This member closes the end of a welded cart deck 2,500 mm wide and stiffens its edge. Forty are needed each year.

Distances are measured inward from the deck's end edge and down from the deck's underside.

- Side members run along the deck, with their inner faces 2,386 mm apart. The part joins both.
- Skirt posts of steel angle hang from it. Their tops are 120 mm down, and they occupy 4 to 44 mm inward.
- Two main girders end under it, 180 mm either side of the middle. Their end plates are 140 mm wide, have their tops 120 mm down, and lie 44 to 54 mm inward.
- The next deck rib starts 150 mm inward.
- A load foot of 74 kN, 200 mm square, may stand at the deck's corner. The rib takes about half, so allow 37 kN here.
- Everything is joined permanently and painted as one frame, for indoor use.

The part needs a top edge to weld to the deck, and a lower face that covers both the posts and the girders' end plates, from 4 to 54 mm inward. A rolled channel, 120 high and 53 wide, does this with one saw cut at each end. Set with its open side outward, its flanges reach from 4 to 57 mm. The web then stands at 50 to 57 mm, partly over the girders' end plates, so the load runs down into them with little offset.

The length is 2,386 mm, square at both ends, to butt against the side members. A folded plate would need bending for the same shape.

I take S355 because the corner foot works the member hard. The foot's middle stands about 900 mm beyond the girder, so 37 kN bend the member there with 33 kNm. With a 100 mm strip of the 12 mm deck helping, its section modulus is 67 cm³, which gives 500 MPa against a yield of 355. So the member as drawn misses its 37 kN and must be stiffened: a flat bar of S355, 40 mm wide and 20 thick, welded inside the channel along the whole lower flange, raises the modulus to 127 cm³ and brings the stress down to about 260 MPa. Without the bar, my estimate of 265 MPa holds only if the side member passes nearly half of the 37 kN on to the ribs further in; that sharing still has to be tested, before a foot bears its full 74 kN at the corner. It is welded in and painted with the frame.

CAD program (build123d, mm):

```python
"""Cross beam.

x runs up from mid-height, so the deck's underside is at x = 60; y runs outward from the web's back,
which lies 57 mm inward of the deck's end edge; z runs along the length from its middle.
"""

from build123d import *

WIDTH = 2500
BEAM_H, BEAM_W, BEAM_T = 120, 53, 7  # rolled channel, drawn with one wall thickness
SKIRT_T = 4
SIDE_X = WIDTH / 2 - SKIRT_T
WEB_X = SIDE_X - BEAM_W
CUT = Mode.SUBTRACT
length = 2 * WEB_X

with BuildPart() as beam:
    with BuildSketch():
        Rectangle(BEAM_H, BEAM_W, align=(Align.CENTER, Align.MIN))
        with Locations((0, BEAM_T)):
            Rectangle(BEAM_H - 2 * BEAM_T, BEAM_W, align=(Align.CENTER, Align.MIN), mode=CUT)
    extrude(amount=length / 2, both=True)

result = beam.part
```
